Where a landing leg meets its skid, two flat brace plates run down either side of the leg. Something must join the leg tube to the plates at two heights. We want it in halves, two alike at each height, so that it can be fitted after the skid is on.

From the leg's axis: the tube is 22 mm outside and will be bonded as well as gripped. The plates' inner faces are 14 mm to either side. M3 bolts pass through both plates 14.5 mm in front of and behind the axis. If one of the skid's two feet touches first, each half must pass about 0.5 kN from tube to plates, fore and aft. Legs get knocked and dusty. Yearly quantity: 480.

Each half is a small block with a half-round seat, and its flat back bears on the plate. It runs from 0.5 to 14 mm off the axis. Two halves therefore leave a 1 mm gap, and the bolts that hold the plates also squeeze the tube, so no extra screws are needed.

The seat is bored for 22.1 mm, which leaves room for a thin film of glue. Behind the tube 2.95 mm of metal remains. The half is 36 mm long across the leg, enough to surround the 3.4 mm bolt holes, and 8 mm thick along it. On that thickness, 0.5 kN over the tube's 11 mm half-width is about 6 MPa.

I profile the outline and seat from 7075-T6 plate, face it to thickness and drill the two holes on edge. The part is symmetrical, so one piece serves both sides.

The model, in FreeCAD:

```python
"""Leg clamp."""

import FreeCAD as App
import Part
from FreeCAD import Vector

CLEAR = {2: 2.4, 3: 3.4, 4: 4.5, 5: 5.5, 6: 6.6}
GLUE = 0.1
CLAMP_T = 8
CLAMP_GAP = 1
LEG_D = 22
LEG_SEAT_D = LEG_D + GLUE
TEE_GAP = 28
TEE_BOLT_Y = 14.5
TEE_CLAMP_W = 36

p = Part.makeBox(
    (TEE_GAP - CLAMP_GAP) / 2,
    TEE_CLAMP_W,
    CLAMP_T,
    Vector(CLAMP_GAP / 2, -TEE_CLAMP_W / 2, -CLAMP_T / 2),
)

# Leg seat, turned so that its seam lies on the open side
seat = Part.makeCylinder(LEG_SEAT_D / 2, CLAMP_T + 2, Vector(0, 0, -CLAMP_T / 2 - 1))
seat.rotate(Vector(0, 0, 0), Vector(0, 0, 1), 180)
p = p.cut(seat)

for s in (1, -1):
    p = p.cut(Part.makeCylinder(CLEAR[3] / 2, TEE_GAP, Vector(0, s * TEE_BOLT_Y, 0), Vector(1, 0, 0)))

result = p
Part.show(result)
```
